The undriven side of a tilting glass cradle needs a pivot that also lets its cables through. Along the tilt axis, from the upright's inner face: the cradle's side plate ends 10 mm before it, with a 60 mm bore and ten M5 clearance holes on a 97 mm circle, its screws reaching 7 mm beyond the plate; the upright is 40 mm thick with a 40 mm hole; behind it, from 41 to 81 mm, sits the 30 mm bore of a self-aligning bearing with a set screw, its ball centred at 56 mm. It turns 75° to and fro under about 0.9 kN, passes a cable bundle of up to 20 mm, and is made six times a year.

Cables set the size here, not strength. A 22 mm bore passes the bundle and leaves a 4 mm wall in the 30 mm bearing.

- **Flange:** 110 mm across and 8 mm thick in the 10 mm gap, so 2 mm stays free to the upright. Ten M5 threads go right through and take the full 7 mm of screw.
- **Pilot:** a 5 mm long spigot, 0.04 mm under 60, centres it in the side plate.
- **Shaft:** 36 mm through the upright, 2 mm clear all round, then a shoulder to 30 mm that ends at 84 mm, just beyond the bearing.
- **Stress:** 0.9 kN at the bearing's centre, 58 mm from the flange, gives 52 N m, or 13 MPa in the 36/22 mm section.
- **Making:** turned from C45 in two chuckings, drilled and blackened. Steel stands up to the bearing's set screw, which would dent aluminium.
- **Mouths:** sharp ends on the 22 mm bore would chafe the cables as the cradle tilts, so both are rounded to a 2 mm radius, free of burrs; at the shaft's end that still leaves 1.5 mm of flat face inside the 0.5 mm lead-in.

The model, in build123d:

```python
"""Idle trunnion."""

import math
from types import SimpleNamespace as Sizes
from build123d import *

Z = Vector(0, 0, 1)
LEAD_IN = 0.5
PILOT_PLAY = 0.04  # off every spigot
YOKE = Sizes(length=2350, width=220, t=15, rib=(20, 60), rib_x=84, rib_screws=range(-1050, 1100, 175), tie_z=15, lid=6, notch=(50, 18), inner=1100, axis=653)
UPRIGHT = Sizes(t=40, above=110, corner=45, slot=(44, 430), slot_x=68, sill=30, window=(54, 40), screws=(-96, -36, 36, 96), dowels=124, seat=12, bore=114, idle_bore=40)
TILT_RING = Sizes(bore=80, outside=165, play=0.15, width=22, rollers=124, roller=8.8, count=10, inner=97, outer=148, screw=5, head=9.5, sink=5.4)
TRUNNION = Sizes(flange=110, pilot=60, pilot_height=5, idle=30, idle_length=84, idle_flange=8, idle_bore=22, idle_mouth=2)
CRADLE = Sizes(half=1075, front=-60, second=32, low=-485, high=430, rear=300, rear_z=140, bars_z=(-415, 280), clamp_y=740)
CHEEK = Sizes(t=15, sink=6, half=160, screws_z=135, window=(24, 220), window_x=262)


def at(point, way=Z, across=None):
    """A place whose z axis points along way."""
    return Plane(origin=point, z_dir=way, x_dir=across).location


def polar(r, angle, z=0):
    return (r * math.cos(math.radians(angle)), r * math.sin(math.radians(angle)), z)


def ring_of(d, count, z=0, start=0):
    return [polar(d / 2, start + k * 360 / count, z) for k in range(count)]


def turned(profile, mode=Mode.ADD):
    """Revolves (radius, z) points about z."""
    with BuildSketch(Plane.XZ) as section:
        Polygon(*profile, align=None)
    revolve(section.sketch, Axis.Z, mode=mode)


def stepped(start, steps, bore=0):
    """The profile of a shaft from (diameter, z where it ends) steps, with a lead-in on every outer corner."""
    points, radii = [], [0, *(d / 2 for d, _ in steps), 0]
    for k, (d, end) in enumerate(steps):
        r = d / 2
        points += [(r - LEAD_IN, start), (r, start + LEAD_IN)] if r - radii[k] > LEAD_IN else [(r, start)]
        points += [(r, end - LEAD_IN), (r - LEAD_IN, end)] if r - radii[k + 2] > LEAD_IN else [(r, end)]
        start = end
    return [(bore / 2, points[0][1]), *dict.fromkeys(points), (bore / 2, start)]


def bosses(points, way, d, length, mode=Mode.ADD):
    with Locations(*[at(p, way) for p in points]):
        Cylinder(d / 2, length, align=(Align.CENTER, Align.CENTER, Align.MIN), mode=mode)


def holes(points, way, d, depth):
    """Holes in a face that looks along way."""
    bosses(points, -way, d, depth, Mode.SUBTRACT)


CHEEK_Z = CRADLE.half + CHEEK.t - YOKE.inner
CHEEK_PILOT = (TRUNNION.pilot - PILOT_PLAY, CHEEK_Z)
IDLE_PROFILE = stepped(CHEEK_Z - TRUNNION.pilot_height, [CHEEK_PILOT, (TRUNNION.flange, CHEEK_Z + TRUNNION.idle_flange), (TRUNNION.idle + 6, UPRIGHT.t + 1),
                                                         (TRUNNION.idle, TRUNNION.idle_length)], TRUNNION.idle_bore)

with BuildPart() as trunnion:
    turned(IDLE_PROFILE)
    fillet(trunnion.edges().filter_by(GeomType.CIRCLE).group_by(SortBy.RADIUS)[0], TRUNNION.idle_mouth)  # both mouths of the bore, for the cables
    holes(ring_of(TILT_RING.inner, TILT_RING.count, CHEEK_Z), -Z, TILT_RING.screw, TRUNNION.idle_flange)

result = trunnion.part
```
